Oil goes into a jack's reservoir through a hole in its side, and trapped air comes out the same way. Something has to close that hole.

- The hole is 8 mm across, punched in a 2 mm steel wall. The wall is curved, 110 mm across outside.
- Behind the wall there are 15 mm of free depth.
- It must be opened and closed by hand, without tools, and must not fall out when the jack lies in a truck.
- Hydraulic oil inside, at no pressure; rain and salt outside.
- 20,000 are needed a year.

A rubber plug that snaps in needs no thread in a 2 mm wall. Nitrile stands the oil, and compression moulding suits one small solid piece.

The neck is 9 mm across in the 8 mm hole, so it seals by its own squeeze. Behind the wall a barb of 10.5 mm holds it in. The barb starts 2.3 mm below the head, which leaves 0.3 mm over the wall's thickness. From there the tail tapers to 6 mm, so it finds the hole and folds the barb inward as it is pushed. It ends 4 mm inside the wall.

The head is 14 mm across and 3 mm high, with a rounded top edge. It covers the punched edge and is soft enough to settle on the curved wall. Rubber also lets the barb's undercut be pulled out of a simple two-part mould.

The head alone can't be relied on to open without a tool. Below the rounding only about 1.5 mm of its side is left, and that leans inward, so fingers slip off while a barb 2.5 mm wider than the hole holds on. The head therefore has a pull tab on its edge, 10 mm wide, 2 mm thick and 12 mm long, flush with the head's underside. The plug is pushed in with the tab pointing sideways, where the wall curves away. The tab's end is 7 + 12 = 19 mm from the plug's axis, so it stands 55 − √(55² − 19²) = 3.4 mm off the wall, and a fingertip gets under it. Pointing up or down, the tab would lie flat on the wall.

CAD program (FreeCAD, mm):

```python
"""Filler plug."""

import FreeCAD as App
import Part
from FreeCAD import Vector

SHELL_T = 2
FILLER_D = 8
TAB_W, TAB_T, TAB_L = 10, 2, 12  # pull tab, its length from the head's edge


def solid_half(points):
    """Half a section through (diameter, height) points, closed along the axis, to revolve about z."""
    closed = [(0, points[0][1]), *points, (0, points[-1][1]), (0, points[0][1])]
    return Part.Face(Part.makePolygon([Vector(d / 2, 0, z) for d, z in closed]))


plug = solid_half([(FILLER_D - 2, -SHELL_T - 4), (FILLER_D + 2.5, -SHELL_T - 1), (FILLER_D + 2.5, -SHELL_T - 0.3), (FILLER_D + 1, -SHELL_T - 0.3),
                   (FILLER_D + 1, 0), (FILLER_D + 6, 0), (FILLER_D + 5.5, 3)])
plug = plug.revolve(Vector(0, 0, 0), Vector(0, 0, 1), 360)
top = max(plug.Faces, key=lambda f: f.CenterOfMass.z)
plug = plug.makeFillet(1.5, top.Edges)
tab = Part.makeBox((FILLER_D + 6) / 2 + TAB_L, TAB_W, TAB_T, Vector(0, -TAB_W / 2, 0))  # flush with the head's underside
plug = plug.fuse(tab).removeSplitter()

result = plug
Part.show(result)
```
